A tilting holster for a MIG gun needs a mount on the front post of a welding cart.

The post's edge is a 2 mm flange facing forward. The mount goes on its rear face. Take the centre of the 9.5 mm square hole there, for an M8 carriage bolt put in from the front with a 5 mm neck, as datum. The flange's free edge is 17.5 mm outboard, and the side panel's face is 17.5 mm inboard.

The holster turns on an M8 carriage bolt that runs across the cart, 23 mm behind the datum and 18 mm above it. Its 16 mm spacer, 44 mm long, seats on a face 22.5 mm outboard of the datum. The nut clamps it there with up to 15 kN, and the bolt's head is on the cart side. Gun and lead together pull down with 50 N. The mount must not turn on the post. 1,000 a year.

The two bolts are square to each other, so the mount is an angle with one leg for each. It is 4 mm mild steel, laser cut, folded at a 4 mm inside radius, tumbled and powder coated.

Both legs are 36 mm long and 50 mm high. One lies behind the flange. The other runs rearward just outside it, 1 mm clear of the flange's edge, and offers its outer face to the spacer. The height covers both holes, which are 18 mm apart, with at least 10 mm of sheet above and below.

The gun's pull acts about 44 mm outboard of the post's bolt, so 2.2 N·m tries to turn the mount. The nut's friction resists first. Behind that, the 9 mm square hole fits closely round the neck of a carriage bolt. The holster's hole is square as well, so its bolt stays still while the nut is tightened. That bolt goes in before the mount goes on the cart.

The part in CadQuery (millimetres):

```python
"""Gun lug. The origin is 22.5 mm outboard of the datum, on the face for the spacer; +x is forward, +y inboard, +z up."""

import cadquery as cq

t = 2
edge_r = 4
keyed_hole = 9  # closer on the neck, where one bolt alone holds a fitting
panel_l = 560
flange = 37
lintel_z = 863
row_pitch, row_count = 25, 11  # holes down the upright flanges
shelf_w = 356
fitting_t, fitting_r = 4, 4  # thickness and inside radius of the sheet
sleeve_x = 255
sleeve_z = 731
lug_leg, lug_h, lug_rise = 36, 50, 8
inner_y, outer_y = shelf_w / 2, shelf_w / 2 + t  # the faces of a side panel
front_x = panel_l / 2
flange_y = outer_y + (flange - t) / 2  # the middle of a side panel's flange
row_zs = [lintel_z - i * row_pitch for i in range(row_count)]
lug_z = row_zs[6]
lug_y = inner_y + flange + 1 + fitting_t  # the face that the gun sleeve's spacer seats on

# Sheet folded square: the outer faces of its legs lie on x = 0 and y = 0, and its height is centred lug_rise above the origin.
lug = (
    cq.Workplane("XY", origin=(0, 0, lug_rise - lug_h / 2))
    .polyline([
        (0, 0),
        (-lug_leg, 0),
        (-lug_leg, fitting_t),
        (-fitting_t, fitting_t),
        (-fitting_t, lug_leg),
        (0, lug_leg),
    ])
    .close()
    .extrude(lug_h)
)
lug = (
    lug.edges("|Z")
    .edges(cq.selectors.NearestToPointSelector((-fitting_t, fitting_t, lug_rise)))
    .fillet(fitting_r)
)
lug = (
    lug.edges("|Z")
    .edges(cq.selectors.NearestToPointSelector((0, 0, lug_rise)))
    .fillet(fitting_r + fitting_t)
)
lug = lug.edges("(|Y and <X) or (|X and >Y)").fillet(edge_r)

# bolt holes, one through each leg
lug = lug.cut(
    cq.Workplane("YZ")
    .center(lug_y - flange_y, 0)
    .rect(keyed_hole, keyed_hole)
    .extrude(lug_leg, both=True)
)
lug = lug.cut(
    cq.Workplane("XZ")
    .center(sleeve_x - front_x + t, sleeve_z - lug_z)
    .rect(keyed_hole, keyed_hole)
    .extrude(lug_leg, both=True)
)

result = lug
```
